The seat cushion of a training chair has to be fixed to the rocking frame under it. This piece lies between them. Dimensions run rearward from the cushion board's front edge, and sideways from the middle.

- Below: two upright 4 mm plates, 160 to 164 mm out, from 64 to 198 mm; welded.
- Above: a 12 mm plywood board that spans the plates by itself. It is 100 mm wide at the front, 300 mm at 56 mm, then 378 mm wide to its rear edge at 211 mm. The piece must stay hidden under it.
- Cushion screws of 4.8 mm from below: ±138 at 101 and at 176, and one in the middle at 31.
- A cloth apron hangs from four more at ±40 and ±120, at 74.
- A user of 1,350 N sits down on it.
- 200 a year.

The plywood spans the frame, so this piece only has to spread the load onto the side plates and hold the screws. Flat 3 mm mild steel sheet does that. It is laser-cut, needs no bend, and welds to the plates' top edges.

It is 352 mm wide, so 12 mm stand out past each side plate for the weld. It ends 13 mm inside the board's sides and 9 mm short of its rear edge. In front it tapers to a nose 100 mm wide, which follows the board's nose and reaches the single front screw.

Nine 5.5 mm holes give the 4.8 mm screws some play, so the board can be shifted before they are tightened.

The middle carries nothing that the board doesn't. A window of 230 × 78 mm takes out 0.41 kg and leaves all the screw places standing.

The part in CadQuery (millimetres):

```python
"""Seat pan. y runs rearward, with the cushion board's front edge at y = 914; x = 0 is the middle, and z = 0 the underside."""

import cadquery as cq

CLEAR = {3: 3.4, 4: 4.5, 5: 5.5, 6: 6.6, 8: 9, 10: 11, 12: 13}  # clearance holes
WELL_APRON_Y = (895, 988)
WELL_APRON_X = (-120, -40, 40, 120)
PAN_T = 3
SEAT_PLATE_Y = (978, 1112)
PAN = [(-50, 925), (50, 925), (125, 972), (176, 972), (176, 1116), (-176, 1116), (-176, 972), (-125, 972)]
PAN_SCREWS = [(x, y) for x in (-138, 138) for y in (1015, 1090)] + [(0, 945)]


def well_apron_screws(end):
    return [(x, WELL_APRON_Y[end]) for x in WELL_APRON_X]


window_y = (SEAT_PLATE_Y[0] + 32, SEAT_PLATE_Y[1] - 24)
window = (
    cq.Workplane("XY")
    .center(0, sum(window_y) / 2)
    .rect(230, window_y[1] - window_y[0])
    .extrude(PAN_T)
    .edges("|Z")
    .fillet(25)
)

result = (
    cq.Workplane("XY")
    .polyline(PAN)
    .close()
    .extrude(PAN_T)
    .edges("|Z")
    .edges("<Y")
    .fillet(15)
    .edges("|Z")
    .edges("<X or >X")
    .fillet(10)
    .cut(window)
    .faces(">Z")
    .workplane(origin=(0, 0, 0))
    .pushPoints(PAN_SCREWS + well_apron_screws(1))
    .hole(CLEAR[5])
)
```
